- The piece holds a small motor down in its frame, carries a circuit board above it and backs up a soft tail socket. 100,000 are needed a year.
- Datum: floor under the toy's centre; x rearward, y right, z up, mm.
- Motor: axis along y at x 0, z 30.3; body 20 wide with flats 15 apart, top flat z 37.8, y −15.7 to 9.3; front boss Ø6 × 1.6 at −y; electrical tags stick out at +y. Stall torque 3.9 mN m.
- Frame below: flat top at z 30.3, with holes that narrow from 1.8 to 1.7 mm at (−14.5, −4.6) and (14.5, −1.8), and 2 mm screws at (−14.5, −12.2) and (14.5, 5.8).
- Board: underside z 41, x −18 to 10, y ±11, 1 thick; 2.2 mm screw hole at (−13.4, −7.4), 2.1 mm hole at (7.5, 0.8).
- Tail socket: Ø9.4 flange, underside z 40.3, centred on x 15.5, y 0. Pounces push it down.

The motor has to be kept from lifting and from turning. An arch of 1.2 mm ABS, moulded in one piece, sits on the top flat at z 37.8 and does both. It is closed at the front, with a half-round over the 6 mm boss, and open at the other end, where the tags come out.

Two lugs, 1.5 mm thick, take the screws. A 1.6 mm peg beside each screw locates the cap on the frame.

The board stands on four points at z 41: a screw boss, a shouldered peg that enters its 2.1 mm hole, and two plain posts. One screw and the peg fix its position, so a second screw is saved.

Behind the arch, an upright rib 1.2 mm thick rises from the rear lug to z 40.2. It leaves 0.1 mm under the tail socket, so a pounce on the tail cannot push the socket into the toy.

The part in OpenSCAD (millimetres):

```openscad
// Motor cap. Holds the motor down by its flat, carries the board, and backs the tail's socket with a rib

$fn = 96;
eps = 0.01;

DRAFT = 0.5;  // degrees, on ribs and hidden walls
WALL = 1.5;
THIN_WALL = 1.2;
SIDES = [-1, 1];
MODULE = 0.5;
MOTOR_TEETH = 8;
GEAR_TEETH = 32;
CENTRES = MODULE * (MOTOR_TEETH + GEAR_TEETH) / 2;
WHEEL_D = 24;
AXLE_Z = WHEEL_D / 2;
CROSS_X = 4;
RISE = sqrt(pow(CENTRES, 2) - pow(CROSS_X, 2));
MOTOR_Z = AXLE_Z + 2 * RISE;
BEARING_Y = [15.9, 17.4];
SCREW_D = 2;
PILOT_D = 1.6;
CLEAR_D = 2.2;
BOSS_D = 4.2;
MOTOR_FLATS = 15;
NOSE_D = 6;
FRAME_X = 11.5;
CRADLE_Y = [9.5, 10.9];
LUG_X = 17.6;
LUG_Y = [[-15.2, -2.6], [-3.8, 8.8]];
PEG_D = 1.6;
FRAME_SCREWS = [[-14.5, -12.2], [14.5, 5.8]];
FRAME_PEGS = [[-14.5, -4.6], [14.5, -1.8]];
CAP_Z = [MOTOR_Z + MOTOR_FLATS / 2, MOTOR_Z + MOTOR_FLATS / 2 + THIN_WALL];
BOARD_Z = 41;
BOARD_T = 1;
BOARD_TOP = BOARD_Z + BOARD_T;
BOARD_SCREW = [-13.4, -7.4];
BOARD_PEG = [7.5, 0.8];
BOARD_RESTS = [[1, -9.3], [-1, 7.6]];
TAIL_SEAT_Z = 41.5;
TAIL_FLANGE_T = 1.2;

// A span from the middle outward, on that side.
function both(side, span) = side * span;

function about(middle, width) = [middle - width / 2, middle + width / 2];

// A block with that outline at z[0], which narrows by the draft toward z[1].
module pad(x, y, z, draft = DRAFT) {
    t = (z[1] - z[0]) * tan(draft);
    x0 = min(x);
    x1 = max(x);
    y0 = min(y);
    y1 = max(y);
    polyhedron(
        points = [
            [x0, y0, z[0]], [x1, y0, z[0]], [x1, y1, z[0]], [x0, y1, z[0]],
            [x0 + t, y0 + t, z[1]], [x1 - t, y0 + t, z[1]],
            [x1 - t, y1 - t, z[1]], [x0 + t, y1 - t, z[1]]
        ],
        faces = [
            [0, 1, 2, 3], [4, 5, 1, 0], [7, 6, 5, 4],
            [5, 6, 2, 1], [6, 7, 3, 2], [7, 4, 0, 3]
        ]
    );
}

// A round post or hole of diameter d at z[0], which narrows by the draft toward z[1].
// Its foot runs on by eps, into the face that it stands on or opens.
module post(at, d, z, draft = DRAFT) {
    end_r = d / 2 - abs(z[1] - z[0]) * tan(draft);
    foot = z[0] - sign(z[1] - z[0]) * eps;
    translate(at)
        rotate_extrude()
            polygon([[0, foot], [d / 2, foot], [d / 2, z[0]], [end_r, z[1]], [0, z[1]]]);
}

// A cylinder along y.
module across(x, z, r, y) {
    translate([x, max(y), z])
        rotate([90, 0, 0])
            cylinder(h = max(y) - min(y), r = r);
}

// The cap's section over the motor, moved in by inset.
module cap_arch(inset, y, foot = MOTOR_Z) {
    r = 3 - inset;
    half = FRAME_X - inset;
    top = CAP_Z[1] - inset;
    skirt = 5;  // keeps the rounded lower corners below the foot
    low = half + skirt * tan(DRAFT);
    high = half - (top - MOTOR_Z) * tan(DRAFT);
    intersection() {
        pad(about(0, 2 * FRAME_X + 2), y, [foot, CAP_Z[1] + 1]);
        translate([0, y[1] + 1, 0])
            rotate([90, 0, 0])
                linear_extrude(height = y[1] - y[0] + 2)
                    offset(r = r) offset(delta = -r)
                        polygon([
                            [-low, MOTOR_Z - skirt], [low, MOTOR_Z - skirt],
                            [high, top], [-high, top]
                        ]);
    }
}

difference() {
    union() {
        cap_arch(0, [-BEARING_Y[1], CRADLE_Y[0]]);
        for (i = [0, 1]) {
            pad(both(SIDES[i], [FRAME_X - 0.5, LUG_X]), LUG_Y[i], [MOTOR_Z, MOTOR_Z + WALL]);
            post(FRAME_PEGS[i], PEG_D, [MOTOR_Z, MOTOR_Z - 1.3], 3);
        }
        pad([FRAME_X - 0.5, LUG_X - 0.2], about(0, THIN_WALL),
            [MOTOR_Z + WALL - eps, TAIL_SEAT_Z - TAIL_FLANGE_T - 0.1]);
        post(BOARD_SCREW, BOSS_D + 0.2, [MOTOR_Z + WALL, BOARD_Z]);
        for (at = BOARD_RESTS)
            post(at, 1.8, [CAP_Z[0], BOARD_Z], 1);
        post(BOARD_PEG, 3, [CAP_Z[0], BOARD_Z], 1);
        post(BOARD_PEG, SCREW_D, [BOARD_Z, BOARD_TOP + 0.4], 2);
    }
    for (screw = FRAME_SCREWS)
        post(screw, CLEAR_D, [MOTOR_Z, MOTOR_Z + WALL + eps], 0);
    post(BOARD_SCREW, PILOT_D + 0.05, [BOARD_Z, MOTOR_Z + WALL]);
    post(BOARD_SCREW, CLEAR_D, [BOARD_Z, BOARD_Z - 0.5], 30);
    cap_arch(THIN_WALL, [-BEARING_Y[0], CRADLE_Y[1]], MOTOR_Z - eps);
    across(0, MOTOR_Z, NOSE_D / 2 + 0.02, both(-1, [BEARING_Y[0] - 0.5, BEARING_Y[1] + eps]));
}
```
